- Joins the tip of a swinging link to a toy spider. The axle stays with the spider and the link turns on it.
- Distances run along the axle, outward from the spider's centre plane:
  - up to 7.9 mm: the spider's core, with a cross-shaped hole, 4.76 mm across with 1.86 mm slots, that grips an axle 6 mm out
  - 8.1 to 15.9 mm: a beam with a 4.9 mm round hole and a recess of 6 x 0.8 mm in each face
  - 16.05 to 19.95 mm: a ring that grips a cross-shaped axle
  - 20.1 to 27.9 mm: the link, with a 4.9 mm round hole and a recess of 6 x 0.8 mm in its outer face
- A fixed upright passes at 28.1 mm.
- A twin comes in from the other side; neither may cross the centre plane.
- The link must not slide off outward.
- Load: 25 N across, at the link's middle.
- 40,000 a year.

The link needs an end stop, but only 0.2 mm separates it from the upright. So the stop is a flat head, 5.7 mm across and 0.7 mm thick, that lies inside the link's 0.8 mm recess. The ring holds the link from the other side.

The rest is a cross-shaped shaft, 4.7 mm across with 1.8 mm arms. It can't turn in the spider's core, while the tips of its arms run in the link's round hole. At 23.8 mm overall it reaches from the link's outer face to 4.1 mm from the centre plane, so 3.8 mm sits in the core and the twin has room. A 0.4 mm chamfer leads it in.

The beam's hole bears only as far as the floor of its outer recess, 15.1 mm out. There the load bends the axle with 25 x 8.9 = 223 N mm. Over 6.7 mm³, with the arms' tips rounded, that is 33 MPa. Acetal carries it and turns dry in the link. It is injection moulded lying down, without slides, so the head's end face is plain: even a dish 0.1 mm deep would catch in the mould as it opens.

The model, in CadQuery:

```python
"""Headed axle 3. z runs outward along it, from its middle, which lies 16 mm from the spider's centre plane."""

import cadquery as cq

PITCH = 8
GAP = 0.1                                # each piece stays so far inside its grid cell
SHANK = 4.7                              # pins and cross axles: 0.2 of play in a round hole
ARM = 1.8                                # of a cross axle
LEAD_IN = 0.4
COLLAR, COLLAR_HALF = 5.7, 0.8

pitches = 3
head = True

long = pitches * PITCH - 2 * GAP

cross = (
    cq.Workplane("XY")
    .box(2 * SHANK, ARM, 2 * long)
    .union(cq.Workplane("XY").box(ARM, 2 * SHANK, 2 * long))
)
shaft = (
    cq.Workplane("XY")
    .circle(SHANK / 2)
    .extrude(long / 2, both=True)
    .edges("%CIRCLE")
    .chamfer(LEAD_IN)
    .intersect(cross)
)
if head:
    collar = (
        cq.Workplane("XY", origin=(0, 0, long / 2))
        .circle(COLLAR / 2)
        .extrude(-(COLLAR_HALF - GAP))
    )
    shaft = shaft.union(collar)  # its end face is plain, so that the mould opens without a slide

result = shaft
```
